Barrel of a compact air cylinder, closed at the rear. Distances run from the rear face; the front face, at 48 mm, bolts to a machine. 10,000 a year.

- Piston for a 32 mm bore; its seal travels from 12.7 to 30.7.
- Rear stop ring: snaps into the floor at 4; recess 1.2 deep, 26 mm wide, narrowing at 14°.
- Cap: 32.92 mm, its 30° cone starting at 32 mm diameter at 33; air groove 35 to 38; O-ring 39.7 to 41.7, sealing on 33 mm.
- DIN 472 ring for 33 mm, against the cap at 44.1.
- Four holes on a 32.5 mm square: M6 from the front, M5 screws through from the rear.
- Two G1/8 ports on one side, one for each side of the piston.
- Sensor slots on every side: T (mouth 5.4, inside 6.5, depth 4.5) or 4 mm round.
- 15 bar; 1.28 kN on the ring.
- Section within 50 × 60 mm.

The slots run the full length and 10,000 bodies use 480 m of profile a year, so I extrude 6063-T6 solid, saw it and bore it blind.

A square of 45 mm holds the four holes and six T-slots. The ports need 10.5 mm of depth, so a 14 mm wide rib rises to 30 mm from the axis; two round slots flank it.

The 2.5 mm air passages sit at 5.5 and 36.5 mm, clear of the piston seal's travel. The rear one opens into a 32.5 mm relief, which also lets the honing stones overrun. The front one opens into the 33 mm cap seat, over the cap's groove.

The thinnest pressed wall, between seat and T-slot, is 1.9 mm: 1.5 × 16.5 / 1.9 = 13 MPa at 15 bar. The ring groove is 34.7 × 1.3 mm, with a lead-in on its inner flank so that the cap's O-ring is not cut.

CAD program (CadQuery, mm):

```python
"""Body."""

from math import cos, radians, sin, sqrt, tan
import cadquery as cq

BORE, STROKE = 32, 15
LEAD_ANGLE, LEAD = 30, 0.5  # lead-ins for the seals, in the bore
LEAD_L = LEAD / tan(radians(LEAD_ANGLE))
WIDTH, HEIGHT, LENGTH = 45, 52.5, 48
RIB_W, RIB_TOP, CROWN_R = 14, HEIGHT - WIDTH / 2, 26
CORNER_R, EDGE_R, BLEND_R = 0.8, 0.25, 2
T_PITCH, T_W, T_MOUTH, T_DEPTH, T_LIP = 13.8, 6.5, 5.4, 4.5, 1.3
C_ANGLE, C_FLOOR, C_W, C_H, C_R, C_MOUTH = 23, 20.3, 4.2, 3.5, 2, 3  # 4.2 clear, for die scatter
MOUNT_PITCH, COUNTERBORE = 32.5, 9
COUNTERBORE_L, MOUNT_CLEAR, MOUNT_CLEAR_L = 10, 5.5, 29
MOUNT_DRILL, MOUNT_THREAD_L = 5.1, 16  # an M6-6H core that an M5 thread passes
M6 = 6
M6_SINK = 6.6
PORT_D = 9.73
PORT_EDGE = 8.5
PORTS = (PORT_EDGE, LENGTH - PORT_EDGE)
PORT_SINK = 10.2  # runs out beyond the tap's crest
PORT_THREAD_L, PORT_DRILL, PORT_DRILL_L = 8.5, 8.8, 10.5
PASSAGE_D, PASSAGE_SHIFT = 2.5, 3  # set back to clear piston seal and cap O-ring
PASSAGE_L = RIB_TOP - BORE / 2 + 1
BUFFER_D = 26
BUFFER_SEAT = 1.2
BUFFER_PROUD = 1
DOVETAIL = 14
PISTON_L = 12
SEAT_D = 33
RING_GROOVE_D, RING_GROOVE_W, RING_MARGIN = 34.7, 1.3, 2.6
REAR_WALL = 4
RUNOUT_D, RUNOUT_Z, BORE_Z = 32.5, 7, 7.5  # the honing stones overrun into a relief
PISTON_Z = REAR_WALL + BUFFER_PROUD
SHOULDER_Z = PISTON_Z + PISTON_L
CAP_Z = SHOULDER_Z + STROKE + BUFFER_PROUD
RING_Z = LENGTH - RING_MARGIN - RING_GROOVE_W


def slot(floor, undercut, width, depth, mouth):
    """An undercut slot along the body, open towards +X."""
    plane = cq.Workplane("XY", origin=(floor, 0, 0))
    opening = plane.rect(depth, mouth, centered=(False, True)).extrude(LENGTH)
    return plane.rect(undercut, width, centered=(False, True)).extrude(LENGTH).union(opening)


def body_profile():
    """The extrusion: a square with a crown and a port rib, six T-slots and two C-slots."""
    half = WIDTH / 2
    crown_x = sqrt(CROWN_R**2 - half**2)
    crown = (
        cq.Workplane("XY")
        .moveTo(-crown_x, half)
        .threePointArc((0, CROWN_R), (crown_x, half))
        .close()
        .extrude(LENGTH)
    )
    rib = cq.Workplane("XY").rect(RIB_W, RIB_TOP, centered=(True, False)).extrude(LENGTH)
    profile = cq.Workplane("XY").rect(WIDTH, WIDTH).extrude(LENGTH).union(crown).union(rib)

    t_slot = slot(half - T_DEPTH, T_DEPTH - T_LIP, T_W, T_DEPTH, T_MOUTH)
    for angle in (180, 270, 360):
        for y in (-T_PITCH / 2, T_PITCH / 2):
            profile = profile.cut(t_slot.translate((0, y, 0)).rotate((0, 0, 0), (0, 0, 1), angle))
    c_slot = slot(C_FLOOR, C_H, C_W, CROWN_R, C_MOUTH)
    for angle in (90 - C_ANGLE, 90 + C_ANGLE):
        profile = profile.cut(c_slot.rotate((0, 0, 0), (0, 0, 1), angle))

    mid, tilt = LENGTH / 2, radians(C_ANGLE)
    blends = [cq.Vector(x, half, mid) for x in (-crown_x, crown_x)]
    corners = [cq.Vector(x, y, mid) for x in (-half, half) for y in (-half, half)]
    floors = [
        cq.Vector(
            side * (C_FLOOR * sin(tilt) + w * cos(tilt)),
            C_FLOOR * cos(tilt) - w * sin(tilt),
            mid,
        )
        for side in (-1, 1)
        for w in (-C_W / 2, C_W / 2)
    ]

    def near(edge, places):
        return any((edge.Center() - place).Length < EDGE_R for place in places)

    profile = (
        profile.edges("|Z")
        .filter(lambda e: not near(e, blends + corners + floors))
        .fillet(EDGE_R)
    )
    for places, radius in ((corners, CORNER_R), (blends, BLEND_R), (floors, C_R)):
        profile = profile.edges("|Z").filter(lambda e: near(e, places)).fillet(radius)
    return profile


body = body_profile()

# Blind bore with its run-out, and the cap seat, in which the piston seal passes the front passage unsqueezed
bore = (
    cq.Workplane("XZ")
    .polyline([
        (0, REAR_WALL), (RUNOUT_D / 2, REAR_WALL), (RUNOUT_D / 2, RUNOUT_Z), (BORE / 2, BORE_Z),
        (BORE / 2, CAP_Z), (SEAT_D / 2, CAP_Z + LEAD_L), (SEAT_D / 2, LENGTH - LEAD_L),
        (SEAT_D / 2 + LEAD, LENGTH), (0, LENGTH),
    ])
    .close()
    .revolve(360, (0, 0), (0, 1))
)
body = body.cut(bore)

# Ring groove, with a lead-in for the cap O-ring on its inner flank
groove = (
    cq.Workplane("XZ")
    .polyline([
        (0, RING_Z - LEAD_L), (SEAT_D / 2, RING_Z - LEAD_L), (SEAT_D / 2 + LEAD, RING_Z),
        (RING_GROOVE_D / 2, RING_Z), (RING_GROOVE_D / 2, RING_Z + RING_GROOVE_W),
        (0, RING_Z + RING_GROOVE_W),
    ])
    .close()
    .revolve(360, (0, 0), (0, 1))
)
body = body.cut(groove)

# Dovetail recess for the rear buffer
recess = (
    cq.Workplane("XY", origin=(0, 0, REAR_WALL - BUFFER_SEAT))
    .circle(BUFFER_D / 2)
    .extrude(BUFFER_SEAT, taper=DOVETAIL)
)
body = body.cut(recess)

# Mounting holes
body = (
    body.copyWorkplane(cq.Workplane("YX"))
    .rarray(MOUNT_PITCH, MOUNT_PITCH, 2, 2)
    .cboreHole(MOUNT_DRILL, COUNTERBORE, COUNTERBORE_L)
    .copyWorkplane(cq.Workplane("YX"))
    .rarray(MOUNT_PITCH, MOUNT_PITCH, 2, 2)
    .hole(MOUNT_CLEAR, MOUNT_CLEAR_L)
    .copyWorkplane(cq.Workplane("XY", origin=(0, 0, LENGTH)))
    .rarray(MOUNT_PITCH, MOUNT_PITCH, 2, 2)
    .cskHole(M6, M6_SINK, 90, MOUNT_THREAD_L)
)

# Ports and their passages
rib_face = cq.Workplane("ZX", origin=(0, RIB_TOP, 0))
body = (
    body.copyWorkplane(rib_face)
    .pushPoints([(z, 0) for z in PORTS])
    .cskHole(PORT_D, PORT_SINK, 90, PORT_THREAD_L)
    .copyWorkplane(rib_face)
    .pushPoints([(z, 0) for z in PORTS])
    .hole(PORT_DRILL, PORT_DRILL_L)
    .copyWorkplane(rib_face)
    .pushPoints([(z - PASSAGE_SHIFT, 0) for z in PORTS])
    .hole(PASSAGE_D, PASSAGE_L)
)

result = body
```
